Two spindle bearings in a lathe headstock get their oil through this part, up to 4 L/min from a pump below them. From the bottom of the 12 mm deep seat for a 6 mm tube in the pump's union, which faces up, the way leads over a wall with a groove 8 mm wide, its floor 184 mm up, from 30 to 78 mm to the right; there a 5 mm hole at 63 mm drops to the first bearing. The second bearing is fed through a 6.5 mm hole at 267 mm, open at the top 167 mm up and narrowing 154 mm up; a lid closes the room 197 mm up, a gear 215 mm across turns between 226 and 254 mm, its axis 84 mm up and 62 mm in front, a rotating hub passes 8 mm in front of the union's axis, and 300 sets a year are built with the lid off.

Both ends of the route face up and the room is open at the top during assembly, so the pipe is one bent piece with both legs pointing down. It drops in from above and needs no joint over the gears.

It is copper tube, 6 mm outside and 4 inside, which bends easily to the 15 mm radius used at both corners and seals well in a compression union.

- **Rise:** 187 mm to the centreline, so the tube lies on the groove's floor, 7 mm under the lid and nearly 10 mm clear of the gear.
- **Run:** 267 mm, to the second bearing's hole.
- **Drop:** 29 mm, which puts the end 9 mm deep in that hole, so the oil cannot miss it.

The first bearing is fed by a 2.5 mm hole in the underside, right over its own drop. The hole has 4.9 mm² against 12.6 mm² in the tube, so oil is left for the second bearing. The actual split is still to be tested.

The model, in build123d:

```python
"""Oil pipe."""

from build123d import *

RIGHT = (1, 0, 0)
REAR = (0, 1, 0)
UP = (0, 0, 1)
ADD, CUT = Mode.ADD, Mode.SUBTRACT


def size(span):
    return span[1] - span[0]


OIL_RISER_X = 250
OIL_DROPS = (313, 517)
OIL_PIPE_Z = (1004, 1191, 1162)
OIL_PIPE_D = 6
OIL_BEND = 15


def plane(axis, at):
    return {"x": Plane.YZ.offset(at), "y": Plane.XZ.offset(-at), "z": Plane.XY.offset(at)}[axis]


def push(sketch, axis, span, mode=ADD):
    extrude(plane(axis, min(span)) * sketch, amount=abs(size(span)), dir={"x": RIGHT, "y": REAR, "z": UP}[axis], mode=mode)


def boss(axis, span, spots, d, mode=ADD):
    with BuildSketch() as sketch:
        with Locations(*spots):
            Circle(d / 2)
    push(sketch.sketch, axis, span, mode)


def drill(axis, span, spots, d):
    boss(axis, span, spots, d, CUT)


def bent_rod(points, radius, d, bore=0):
    with BuildPart() as rod:
        with BuildLine() as path:
            FilletPolyline(*points, radius=radius)
        with BuildSketch(Plane(points[0], z_dir=Vector(points[1]) - Vector(points[0]))):
            Circle(d / 2)
            if bore:
                Circle(bore / 2, mode=CUT)
        sweep(path=path.wire())
    return rod.part


start, top, end = (z - OIL_PIPE_Z[0] for z in OIL_PIPE_Z)
jet, reach = (x - OIL_RISER_X for x in OIL_DROPS)
with BuildPart() as pipe:
    add(bent_rod([(0, 0, start), (0, 0, top), (reach, 0, top), (reach, 0, end)], OIL_BEND, OIL_PIPE_D, OIL_PIPE_D - 2))
    drill("z", (top - OIL_PIPE_D, top), [(jet, 0)], 2.5)

result = pipe.part
```
